The encoder at the back of a servo motor reads a glass disc and a ring magnet, both carried on the shaft's tail by this part. Heights are from the shaft's shoulder.
- Tail: 7.98 mm diameter, 10 long, with a flat 3.4 mm from the axis that is 5 mm long and centred at 4.5.
- Glass code disc: 22 outside, 10.5 bore, 1 thick.
- Ring magnet: 30 outside, 23 bore, 2 high.
- The outer faces of disc and ring lie in one plane at 11, facing fixed sensors.
- The disc must run true, and both must keep a set angle to the flat.
- The height must be adjustable by some tenths of a millimetre toward the sensors. A key can come in from the side at height 4.5.
- Up to 5,000 rpm, no load but its own, in a closed, dry room. Yearly need: 40,000.

Running true matters most here, so the part is turned from 6061 bar, with the bore, both pilots and both seating faces cut in one holding. The pilots are 0.04 mm under the bores of disc and ring, which leaves room for adhesive without letting them wander.

The disc sits on a face at 10 mm and the ring on a 27 mm flange at 9 mm, so their outer faces meet at 11. The ring's pilot also backs the glass almost to its rim.

An M3 set screw on the shaft's flat fixes angle and height together. The flat is longer than the screw is wide, so the hub can be slid before tightening. The 15 mm body leaves 3.5 mm of wall for the thread, and a 4 mm screw disappears inside it. The screw's hole also serves to clock both the glass disc and the ring magnet when they are bonded.

The model, in CadQuery:

```python
"""Encoder hub."""

import cadquery as cq

TAIL_D = 8
Z_TAIL = 151
Z_CODE_DISC = 161
Z_SET_SCREW = 155.5
ENCODER_HUB_D = 15
CODE_DISC_BORE = 10.5
CODE_DISC_T = 1
POLE_RING, HUB_FLANGE_D, HUB_FLANGE_T, GLUE_PLAY = (30, 23, 2), 27, 2, 0.04  # the ring (outside, bore, height) shows the rotor's eight poles to three Hall latches
Z_POLE_RING = Z_CODE_DISC + CODE_DISC_T - POLE_RING[2]
ENCODER_HUB_L = Z_CODE_DISC - Z_TAIL


def ring(outside, inside, z=0):
    return cq.Workplane("XY", origin=(0, 0, z)).circle(outside / 2).circle(inside / 2)


hub = (
    ring(ENCODER_HUB_D, TAIL_D).extrude(ENCODER_HUB_L)
    .union(ring(HUB_FLANGE_D, TAIL_D, Z_POLE_RING - Z_TAIL).extrude(-HUB_FLANGE_T))
    .union(ring(POLE_RING[1] - GLUE_PLAY, TAIL_D, ENCODER_HUB_L).extrude(Z_POLE_RING - Z_CODE_DISC))
    .faces(">Z").edges(cq.selectors.RadiusNthSelector(-1)).chamfer(0.3)
    .union(ring(CODE_DISC_BORE - GLUE_PLAY, TAIL_D, ENCODER_HUB_L).extrude(CODE_DISC_T))
    .faces("<Z").edges().chamfer(0.4)
    .faces(">Z").edges(cq.selectors.RadiusNthSelector(-1)).chamfer(0.3)
)
set_screw = cq.Workplane("ZY", origin=(0, 0, Z_SET_SCREW - Z_TAIL)).circle(3 / 2).extrude(ENCODER_HUB_D)

result = hub.cut(set_screw)
```
